- Covers the wall sensor on top of an indoor drone. Datum: centre of its flat seat, z up (mm).
- Seat: 43.2 across, plus four lugs 6.2 across. 1.4 mm screws come up through the lugs, 23.3 out on the diagonals, tips at z 4.2.
- Sensor board: 30 across, 0.8 thick, lies on four tongues of the seat, 4 wide and 0.8 thick, that reach into its 35 mm opening. It must be held down.
- Four infrared lamps, 3 across, point outward along ±x and ±y with axes at z 2.9 and tips 20.4 from the centre. They need a clear view.
- One receiver, 5 across, stands at the centre up to z 18.5. No lamp light may reach it inside the cover.
- Its window: a knob 8.6 across that rises to z 20, with a flange 10 across whose top lies at z 14.7, glued in from below.
- The craft may fall 1 m and land on it.
- 200,000 a year.

The cover has to block light, hold a board and take glue. ABS coloured with carbon black does all three and is stiff at a 0.9 mm wall; natural or merely dyed ABS can let the lamps' infrared through. Polypropylene would glue badly.

A sleeve hangs from the roof round the receiver. It ends at z 0.6, 0.2 mm below the top face of a nominal board, so that one feature both shades the receiver and holds the board down. A sleeve to z 0.8 would only touch: a board 0.08 mm thin (the usual 10%) and a sleeve 0.1 mm short would leave a gap of 0.18 mm, so the board would be loose and light would leak in. With the extra 0.2 mm the sleeve still presses by 0.02 mm in that case, and by 0.38 mm on a thick board if it is 0.1 mm long; the board and its tongues bend to give that much. Its bore is 10.2 mm, which passes the knob's flange up to a shoulder at z 14.7. The knob comes through an 8.8 mm hole with a bevelled rim.

Four arched notches in the skirt, 3.8 mm wide and 4.7 mm high, clear the lamps. They are open at the foot, so the core forms them without slides.

Four round lugs take the screws in 1.1 mm pilot holes, 4.8 mm deep, 0.6 mm past the tips. The crown is spherical, 16 mm high, with a raised cross band 0.5 mm proud. Strength in a fall is to be tested.

The part in CadQuery (millimetres):

```python
"""Dome."""

import math
import cadquery as cq

WALL = 0.8  # the polypropylene seat under the lugs, which the screws pass through
DOME_WALL = 0.9
DRAFT = 1
FINE_DRAFT = 0.5  # ribs, bosses and bores
SCREW_L = 5
PILOT_D = 1.1
TIP_ROOM = 0.6
SLIP = 0.2
DOME_R = 21.6
DOME_LEDGE = 0.7
SKIRT_H = 4.8
DOME_H = 16
BAND_W, BAND_R, BAND_PROUD = 7.8, 10.1, 0.5
LUG_U, LUG_D, LUG_H, LUG_CROWN_D = 33 / math.sqrt(2), 6.2, 6, 3.4
KNOB_D, KNOB_FLANGE_Z, KNOB_BEVEL = 8.6, 14.4, 0.5
SHADE_BORE = KNOB_D + 1.6
SHADE_PRESS = 0.2  # of the sleeve on a nominal board; outdoes a thin board and a short sleeve, 0.18 together
EMITTER_Z = 2.1
EYE_W = 3.8
BOARD_T = 0.8


def slope(angle):
    return math.tan(math.radians(angle))


def pin(d, tip, root, draft=FINE_DRAFT):
    """A round boss or cored hole along z, d across at its tip and growing toward its root."""
    root_r = d / 2 + abs(root - tip) * slope(draft)
    return lathe([(0, tip), (d / 2, tip), (root_r, root), (0, root)])


def lathe(points, axis=((0, 0, 0), (0, 1, 0)), plane="XZ"):
    """A round body from its half section."""
    return cq.Workplane(plane).polyline(points).close().revolve(360, *axis)


def at_lugs(body):
    """The body at each of the four lugs."""
    return cq.Workplane("XY").polarArray(LUG_U, 45, 360, 4).eachpoint(lambda loc: body.val().moved(loc))


def cupola(foot_r, skirt, spring_r, height):
    """A skirt, a ledge and a spherical crown."""
    ball = (spring_r ** 2 + (height - skirt) ** 2) / (2 * (height - skirt))
    middle = math.asin(spring_r / ball) / 2
    return (
        cq.Workplane("XZ")
        .moveTo(0, 0)
        .lineTo(foot_r, 0)
        .lineTo(foot_r - skirt * slope(DRAFT), skirt)
        .lineTo(spring_r, skirt)
        .threePointArc((ball * math.sin(middle), height - ball + ball * math.cos(middle)), (0, height))
        .close()
        .revolve(360, (0, 0, 0), (0, 1, 0))
    )


def eyes():
    """The four notches that the emitters look through.."""
    high = BOARD_T + EMITTER_Z
    notch = (
        cq.Workplane("YZ")
        .moveTo(-EYE_W / 2, high)
        .lineTo(-EYE_W / 2 - 0.2, 0)
        .lineTo(EYE_W / 2 + 0.2, 0)
        .lineTo(EYE_W / 2, high)
        .threePointArc((0, high + EYE_W / 2 - 0.1), (-EYE_W / 2, high))
        .close()
        .extrude(4)
    )
    return cq.Workplane("XY").polarArray(DOME_R - 3, 0, 360, 4).eachpoint(lambda loc: notch.val().moved(loc))


spring = DOME_R - DOME_LEDGE
ball = (spring ** 2 + (DOME_H - SKIRT_H) ** 2) / (2 * (DOME_H - SKIRT_H))
centre, half = DOME_H - ball, BAND_W / 2

# two bevelled hoops and a bevelled disc
foot, crest = math.sqrt(ball ** 2 - half ** 2) - 0.4, ball + 1.1
hoop = [(-half - 0.7, 0), (half + 0.7, 0), (half + 0.7, foot), (half - 1, crest), (1 - half, crest), (-half - 0.7, foot)]
hoop = [(x, centre + r) for x, r in hoop]
hoop_axis = ((0, centre, 0), (1, centre, 0))
rim = centre + math.sqrt(ball ** 2 - BAND_R ** 2)
band = (
    lathe(hoop, hoop_axis, "XZ")
    .union(lathe(hoop, hoop_axis, "YZ"))
    .union(lathe([(0, rim - 2), (BAND_R + 1.3, rim - 2), (BAND_R - 1.4, DOME_H + 1), (0, DOME_H + 1)]))
    .intersect(cupola(DOME_R + 0.2, SKIRT_H + 0.7, DOME_R - 0.2, DOME_H + BAND_PROUD))
)

room = (
    cupola(DOME_R - DOME_WALL, SKIRT_H - 0.8, spring - 0.8, DOME_H - DOME_WALL)
    .cut(at_lugs(pin(LUG_D - 1.4, 0, LUG_H)))
    .cut(pin(SHADE_BORE + 2 * DOME_WALL + 0.3, BOARD_T - SHADE_PRESS, DOME_H))  # leaves a sleeve that shades the receiver and presses the board down
)

lug = (
    pin(LUG_D - 0.2, LUG_H, 0, draft=DRAFT)
    .edges(">Z")
    .fillet(1.1)
    .union(pin(LUG_CROWN_D, LUG_H + 0.6, LUG_H, draft=3))
    .edges(">Z")
    .fillet(0.45)
)

dome = (
    cupola(DOME_R, SKIRT_H, spring, DOME_H)
    .union(band)
    .union(at_lugs(lug))
    .cut(room)
    .cut(pin(KNOB_D + SLIP, DOME_H + 1, 0, draft=0))
    .cut(pin(KNOB_D + SLIP, DOME_H - KNOB_BEVEL, DOME_H + 1, draft=45))
    .cut(pin(SHADE_BORE, KNOB_FLANGE_Z + 0.3, 0))
    .cut(eyes())
    .cut(at_lugs(pin(PILOT_D, SCREW_L - WALL + TIP_ROOM, 0, draft=0)))
)

result = dome
```
